This ring closes the head of a sealed hand light and carries its window. Datum: beam axis, z forward from the LED board's back.

- Housing spigot: shoulder at z 20; radius 29.1 to z 26.3, with a groove (z 22.3–25, floor radius 27.8) for a 2 mm O-ring; then radius 27.8 to the mouth at z 35.5.
- Four claws, 90° apart, one of them straight below the axis, 18 wide, radius 29.05, z 30–35.5. The ring goes on straight, then turns 40°.
- Lock: M2.5 × 10 screw, head 4.5 × 2.5, into an insert 40.5 below the axis, face at z 20.
- Inside: mirror rim, radius 26.15, z 36.2–38.4; gasketed window, radius 29.7, z 38.4–43.8; glass-filled nylon ring, radius 30.6, z 43.8–48.8, joined permanently.

It meets IP67 water and 7 m falls of a 590 g light. We need 10,000 a year.

The ring has to seal, lock at one angle and take blows on its edge. I mould it in PA6-GF30, which is tough and welds to the nylon ring.

The sealing bore has a radius of 29.3 mm, leaving 1.5 mm for the 2 mm cord: about 24% squeeze. Its mouth opens to 29.8 mm, so the O-ring enters without being cut.

Four flanges, 3.4 mm thick, hook behind the claws, and each has a stop that sets the final angle. Windows through the ledge let the front half of the mould form them, so a straight pull is enough.

Between the windows the 2.75 mm ledge stands 0.15 mm off the spigot's mouth, and passes a frontal blow into it. The front edge at z 50 shields the window.

A step of radius 30.2 mm, 2 mm deep, gives the inner ring 0.4 mm a side to melt. The lug's counterbore sinks the lock screw's head, and its back is cored to keep the walls even.

The model, in CadQuery:

```python
"""Bezel."""

from math import cos, radians, sin, tan
import cadquery as cq

SHOULDER = 20
MOUTH = 35.5
NECK_R = 27.8
LAND_END = 26.3
GLAND = 1.5
CLAWS = 4
CLAW_AT = 30
CLAW_ANGLE = 19
BAYONET_PLAY = 0.15
BEZEL_R, BEZEL_BACK_R, BEZEL_WAIST, FRONT = 35.5, 31, 34, 50
LUG_R, LUG_DROP, LUG_SEAT, LUG_EDGE = 4.7, 40.5, 25.5, 0.7
RING_R = 30.6
LENS_R, LENS_AT, LENS_T = 28.5, 39.6, 3
GASKET_FIT = 1.2
LENS_SEAT, LEDGE_AT, LEDGE_R = LENS_AT + LENS_T + GASKET_FIT, LENS_AT - GASKET_FIT, 26.4  # the window lies between ring and ledge
RING_WELD = 0.4
RING_WELD_L = 2


def turned(*profile):
    """A solid of revolution about z from its (radius, height) corners."""
    return cq.Workplane("XZ").polyline(profile).close().revolve(360, (0, 0, 0), (0, 1, 0))


def downward(body, z):
    """A body raised from the XY plane, turned over to hang from height z."""
    return body.rotate((0, 0, 0), (0, 1, 0), 180).translate((0, 0, z))


def lug_outline(height):
    """The bezel's lug, seen along the beam."""
    lean = radians(23)
    toe = (LUG_R * cos(lean), -LUG_DROP - LUG_R * sin(lean))
    root = (toe[0] + height * tan(lean), toe[1] + height)
    return (
        cq.Workplane("XY")
        .moveTo(*toe)
        .lineTo(*root)
        .lineTo(-root[0], root[1])
        .lineTo(-toe[0], toe[1])
        .threePointArc((0, -LUG_DROP - LUG_R), toe)
        .close()
    )


def chin_pocket():
    """The coring in the lug's back, hidden against the housing"""
    width, height, y = 15, 5.3, 4.2 - LUG_DROP
    narrow = width / 2 - height / tan(radians(67))
    corners = [(narrow, y), (width / 2, y + height), (-width / 2, y + height), (-narrow, y)]
    return cq.Sketch().polygon([*corners, corners[0]]).vertices().fillet(1).reset()


def sectors(inner, outer, first, last, top, depth):
    """One drafted sector of a ring for each claw, between two angles, from `top` backward."""
    wedge = [(0, 0), *((2 * outer * cos(radians(a)), 2 * outer * sin(radians(a))) for a in (first, last)), (0, 0)]
    outline = cq.Sketch().circle(outer).circle(inner, mode="s").polygon(wedge, mode="i").clean()
    one = downward(cq.Workplane("XY").placeSketch(outline).extrude(depth, taper=1), top)
    ring = one
    for k in range(1, CLAWS):
        ring = ring.union(one.rotate((0, 0, 0), (0, 0, 1), k * 360 / CLAWS))
    return ring


def claw_rooms():
    """Where the claws lie when the bezel is locked: open to the front through the ledge, open to one side, and stopped on the other"""
    return sectors(LEDGE_R - 2, NECK_R + GLAND + 0.3, -CLAW_ANGLE - 0.2, CLAW_ANGLE + 2.5, LEDGE_AT, LEDGE_AT - CLAW_AT)


def make_bezel():
    """A blow on its rim goes through the ledge into the mouth of the head."""
    bore, ledge, window, weld = NECK_R + GLAND, MOUTH + BAYONET_PLAY, LENS_R + GASKET_FIT, RING_R - RING_WELD
    profile = [
        (BEZEL_BACK_R, SHOULDER), (BEZEL_R, BEZEL_WAIST), (BEZEL_R - 0.3, FRONT), (RING_R + 0.15, FRONT),
        (RING_R + 0.08, LENS_SEAT + RING_WELD_L + 0.5), (weld + 0.02, LENS_SEAT + RING_WELD_L), (weld - 0.02, LENS_SEAT),  # step of the shear joint
        (window + 0.25, LENS_SEAT), (window + 0.04, LENS_SEAT - 0.8), (window - 0.04, LEDGE_AT), (LEDGE_R + 0.1, LEDGE_AT), (LEDGE_R, ledge),
        (bore - 0.1, ledge), (bore + 0.03, SHOULDER + 1.4), (bore + 0.5, SHOULDER),  # sealing bore, with a lead-in of 18 degrees
    ]
    section = (
        cq.Sketch()
        .polygon([*profile, profile[0]])
        .vertices(cq.selectors.NearestToPointSelector((BEZEL_R, FRONT, 0)))
        .fillet(1.5)
        .reset()
        .vertices(cq.selectors.NearestToPointSelector((RING_R, FRONT, 0)))
        .fillet(0.5)
        .reset()
    )
    bezel = cq.Workplane("XZ").placeSketch(section).revolve(360, (0, 0, 0), (0, 1, 0))

    # flanges that hook behind the claws, each with its stop
    bezel = bezel.union(sectors(NECK_R + BAYONET_PLAY - 0.1, BEZEL_BACK_R, -CLAW_ANGLE - 3.8, CLAW_ANGLE + 0.5, ledge, ledge - LAND_END - 0.3))
    bezel = bezel.cut(claw_rooms())

    lug = (
        downward(lug_outline(15).extrude(BEZEL_WAIST - SHOULDER, taper=0.6), BEZEL_WAIST)
        .faces(">Z")
        .edges()
        .fillet(LUG_EDGE)
        .cut(cq.Workplane("XY").circle(BEZEL_BACK_R - 0.5).extrude(FRONT))
    )
    bezel = bezel.union(lug)

    pocket = (
        cq.Workplane("XY")
        .placeSketch(chin_pocket())
        .extrude(BEZEL_WAIST - SHOULDER - 2, taper=1)
        .translate((0, 0, SHOULDER))
        .cut(turned((0, SHOULDER), (BEZEL_BACK_R + 1, SHOULDER), (BEZEL_BACK_R + 1.2, BEZEL_WAIST), (0, BEZEL_WAIST)))
    )
    bezel = bezel.cut(pocket)

    screw = turned((0, SHOULDER), (1.5, SHOULDER), (1.5, LUG_SEAT), (2.5, LUG_SEAT), (2.6, BEZEL_WAIST - 0.5), (3, BEZEL_WAIST), (0, BEZEL_WAIST))
    return bezel.cut(screw.translate((0, -LUG_DROP, 0)))


result = make_bezel()
```
